Hoses cross to a reach truck's moving mast on a folding arm with three upright pivots, and this part is the seat under each pivot, the same piece at all three. A steel pin of 20 mm diameter, with an M10 thread up its middle, stands on top together with a bush flange of 30 mm. Two of the seats reach out from upright steel walls 76 mm from the pivot's axis. The third hangs under a flat steel arm, 50 mm wide, whose rounded end begins 32 mm from the axis. Each carries about 60 N and up to 20 N m of tilting moment, indoors, and 600 are needed a year.

One flat strip can serve all three places if it reaches exactly 76 mm from the pivot. Its square end is welded to either wall. Under the arm the same length gives 44 mm of overlap. The long edges lie flush there and leave no ledge for a fillet, so the welds run across the lug's square end and round the arm's tip; 20 N m over 44 mm loads each with only 455 N.

I make it 50 mm wide, like the arm, with the free end 25 mm past the axis and rounded at 22 mm, so no corner sticks out as the arm swings.

The plate is 12.7 mm thick because the pin's screw comes from below and should lie flush. A 22.5 mm countersink takes 6 mm of the thickness and leaves 6.7 mm under the pin. In bending, even with the countersink's full width taken off, 20 N m on 739 mm³ is 27 MPa, so S235 is enough. The outline is laser-cut, the 10.5 mm hole is drilled and countersunk, and the lug is painted with what it is welded to. A circle of 34 mm round the hole is masked on the top face, because the bush flange turns there and the pin is screwed down on it: paint would wear off under the one and let the other work loose.

The model, in build123d:

```python
"""Arm lug."""

import math
from collections import namedtuple
from build123d import *

Z = (0, 0, 1)
ORIGIN = (0, 0, 0)
CUT = Mode.SUBTRACT
Bore = namedtuple("Bore", "at along d depth kind sink fine")
PITCH = {3: 0.5, 4: 0.7, 5: 0.8, 6: 1, 8: 1.25, 10: 1.5, 12: 1.75, 16: 2, 20: 2.5}


def tan(angle):
    return math.tan(math.radians(angle))


def holes(kind, d, depth, points, along=Z, sink=0, fine=0):
    """Machined holes: "drilled", "reamed", "bored", "tapped" right through, or "blind" (tapped to that depth); fine is a pitch other than the coarse one."""
    return [Bore((*p, 0)[:3], along, d, depth, kind, sink, fine) for p in points]


def both_halves(half):
    """An outline that is symmetric about x = 0, from its right half."""
    return half + [(-p[0], *p[1:]) for p in reversed(half)]


T13 = 12.7
ARM_W = 50
ARM_LUG_L = 76
ARM_LUG_HOLES = holes("drilled", 10.5, T13, [(0, 0)], sink=22.5)


def outline(points):
    """A closed sketch through (x, y) or (x, y, corner radius)."""
    corners = [p[:2] for p in points]
    if sum(a[0] * b[1] - a[1] * b[0] for a, b in zip(corners, corners[1:] + corners[:1])) < 0:
        corners.reverse()
    with BuildSketch(mode=Mode.PRIVATE) as sketch:
        Polygon(*corners, align=None)
        for p in points:
            if p[2:] and p[2]:
                fillet(sketch.vertices().sort_by_distance((p[0], p[1], 0))[0], p[2])
    return sketch.sketch.face()


def pad(points, height, plane=Plane.XY, mode=Mode.ADD):
    extrude(plane * outline(points), height, dir=plane.z_dir, mode=mode)


def boss(d, length, start=ORIGIN, way=Z, mode=Mode.ADD):
    with BuildSketch(Plane(origin=(*start, 0)[:3], z_dir=way), mode=Mode.PRIVATE) as sketch:
        Circle(d / 2)
    extrude(sketch.sketch, length, dir=way, mode=mode)


def pierce(d, points, depth):
    for point in points:
        boss(d, depth, point, mode=CUT)


def spin(profile, plane=Plane.XY, mode=Mode.ADD):
    """Revolves a half section of (radius, height) about the plane's z."""
    revolve(plane.location * (Plane.XZ * outline(profile)), Axis(plane.origin, plane.z_dir), mode=mode)


def drill(bores):
    for b in bores:
        r = b.d / 2
        mouth = [(0, 0), (b.sink / 2, 0), (r, b.sink / 2 - r)] if b.sink else [(0, 0), (r, 0)]
        end = [(r, b.depth), (0, b.depth)]
        if b.kind == "blind":
            core, deep = r - PITCH[b.d] / 2, b.depth + 3 * PITCH[b.d]
            end = [(r, b.depth), (core, b.depth), (core, deep), (0, deep + core * tan(31))]
        spin(mouth + end, Plane(origin=b.at, z_dir=b.along), CUT)


def plate(points, t, windows=(), rounds=(), bores=()):
    """Cut plate: its outline, windows, cut holes (diameter, centres) and machined holes."""
    with BuildPart() as piece:
        pad(points, t)
        for window in windows:
            pad(window, t, mode=CUT)
        for d, centres in rounds:
            pierce(d, centres, t)
        drill(bores)
    return piece.part


half = ARM_W / 2

result = plate(both_halves([(half, -ARM_LUG_L), (half, half, half - 3)]), T13, bores=ARM_LUG_HOLES)
```
